Inside a robot wrist, a bevel pair hands its torque to a large gear round the tool flange. This shaft links the two. Let x run along it from the apex of the bevel pair.
- Bevel gear: D-bore of 8 with its flat 3.4 from the axis, from x 6.2 to 21.7; a 0.3 shim lies between it and the first bearing. It must be held axially from its free end.
- Bearings: two of 10 × 22 × 6, at x 22 to 28 and 43 to 49.
- Flange gear: 78 teeth, module 1, profile shift −0.4, x 58 to 67, centre distance 45. The ratio must be 6.5.
- Behind the second bearing sits a snap ring of bore 19, which goes in last, over the shaft's end.
- Torque: 1.5 N·m rated, 3.4 peak. Runs in grease.
- Our shop hobs teeth but can't grind them.
- 3,000 a year.

A ratio of 6.5 against 78 teeth gives 12 teeth, cut in one piece with the shaft since a separate pinion this small would have little wall left. A shift of +0.4 keeps them from being undercut and, with the mate's −0.4, holds the centre distance at 45.

Hardening would distort teeth that can't be ground afterwards. So the shaft is 42CrMo4 bar already tempered to 330 HB: turned, ground on its seats, and hobbed last, running on them. The flanks are estimated at 715 MPa at rated torque, against 800 allowed for endless running; short peaks go past that, so the life is to be tested.

The teeth are 14.8 across the tips and run to x 68, 1 past the mating gear. Behind them a 13 collar locates the second bearing, and the hob runs out through it.

The bearing seats are 10.005. The bevel gear's seat is 8.015, so it presses on, with a flat to match its bore. An M4 thread in the end takes the screw that clamps it.

The model, in CadQuery:

```python
"""Transfer shaft."""

import math
import cadquery as cq


def polar(r, angle):
    return r * math.cos(math.radians(angle)), r * math.sin(math.radians(angle))


def flipped(spots):
    """The same spots, seen from the opposite face."""
    return [(u, -v) for u, v in spots]


PITCH = {4: 0.7}  # ISO metric coarse
TAP_DRILL = {4: 3.3}
POINT = 140  # carbide drills
LEAD = 0.5  # lead-in chamfers
TIGHT = 0.01  # press of a bearing on its shaft; a seat of 10 takes half of it, k5


def turned(profile):
    """Revolves the corners (diameter, height) about the z axis."""
    return cq.Workplane("XZ").polyline([(d / 2, z) for d, z in profile]).close().revolve(360, (0, 0, 0), (0, 1, 0))


TRANSFER_BEARING = (10, 22, 6)
TRANSFER_BEARINGS = (22, 43)
TRANSFER_RING_X = TRANSFER_BEARINGS[1] + TRANSFER_BEARING[2]
SHAFT_FLAT = 3.4  # from the axis of an 8 shaft


class Teeth:
    def __init__(self, module, count, shift=0, backlash=0.01):
        self.module = module
        self.count = count
        self.shift = shift
        self.backlash = backlash  # each gear's share, as the meshes are set at assembly

    @property
    def pitch_d(self):
        return self.module * self.count

    @property
    def root_d(self):
        return self.module * (self.count - 2.5 + 2 * self.shift)


def half_tooth(t, r):
    """Half the angle that an involute tooth of 20 degrees covers at radius r."""
    angle = math.radians(20)
    slope = math.acos(min(1, t.pitch_d / 2 * math.cos(angle) / r))
    return (math.pi / 2 + 2 * t.shift * math.tan(angle) - t.backlash / t.module) / t.count + math.tan(angle) - angle - math.tan(slope) + slope


def cut_teeth(blank, t, outside, z0, z1):
    """Takes the gaps out of a blank; a tooth stands on +x."""
    root, tip = t.root_d / 2, outside / 2 + 0.1
    foot = max(root + 0.2, t.pitch_d / 2 * math.cos(math.radians(20)))
    flank = [polar(r, math.degrees(math.pi / t.count - half_tooth(t, r))) for r in (root, *(foot + (tip - foot) * (k / 6) ** 2 for k in range(7)))]
    other = flipped(flank)[::-1]
    gap = (
        cq.Workplane("XY", origin=(0, 0, z0))
        .moveTo(*flank[0])
        .lineTo(*flank[1])
        .spline(flank[2:], includeCurrent=True)
        .lineTo(tip + 1, 0)
        .lineTo(*other[0])
        .spline(other[1:-1], includeCurrent=True)
        .lineTo(*other[-1])
        .close()
        .extrude(z1 - z0)
    )
    for k in range(t.count):
        blank = blank.cut(gap.rotate((0, 0, 0), (0, 0, 1), (k + 0.5) * 360 / t.count))
    return blank


BEARING_SEAT = TRANSFER_BEARING[0] + TIGHT / 2
BEVEL_PRESS = 0.015
T_PINION = Teeth(1, 12, 0.4, 0.02)
TRANSFER_TIP, PINION_END, GEAR_SEAT = 7.5, 68, 8 + BEVEL_PRESS  # z is x along the shaft, from the apex of the bevel pair
PINION_D = T_PINION.module * (T_PINION.count + 2 + 2 * T_PINION.shift)
PINION_FROM, PINION_COLLAR = TRANSFER_RING_X, 6  # the hob runs on through the collar
TRANSFER_SHAFT = [
    (0, TRANSFER_TIP),
    (7.4, TRANSFER_TIP),
    (GEAR_SEAT, TRANSFER_TIP + 0.3),
    (GEAR_SEAT, TRANSFER_BEARINGS[0]),
    (9.4, TRANSFER_BEARINGS[0]),
    (BEARING_SEAT, TRANSFER_BEARINGS[0] + 0.3),
    (BEARING_SEAT, TRANSFER_RING_X),
    (13, PINION_FROM),
    (13, PINION_FROM + PINION_COLLAR - 1),
    (PINION_D, PINION_FROM + PINION_COLLAR),
    (PINION_D, PINION_END - LEAD),
    (PINION_D - 1, PINION_END),
    (0, PINION_END),
]

# flat for the bevel gear
TRANSFER_FLAT = (
    cq.Workplane("XY")
    .box(2, 12, TRANSFER_BEARINGS[0] - 0.5 - (TRANSFER_TIP - 1), centered=False)
    .translate((SHAFT_FLAT, -6, TRANSFER_TIP - 1))
)

# end screw
THREAD_D, THREAD_DEPTH = 4, 9
drill = TAP_DRILL[THREAD_D]
drilled = THREAD_DEPTH + 3 * PITCH[THREAD_D]
tip = drill / 2 / math.tan(math.radians(POINT / 2))
GEAR_THREAD = turned([
    (0, TRANSFER_TIP),
    (THREAD_D, TRANSFER_TIP),
    (THREAD_D, TRANSFER_TIP + THREAD_DEPTH),
    (drill, TRANSFER_TIP + THREAD_DEPTH),
    (drill, TRANSFER_TIP + drilled),
    (0, TRANSFER_TIP + drilled + tip),
])

shaft = turned(TRANSFER_SHAFT).cut(TRANSFER_FLAT).cut(GEAR_THREAD)
shaft = cut_teeth(shaft, T_PINION, PINION_D, PINION_FROM, PINION_END)

result = shaft
```
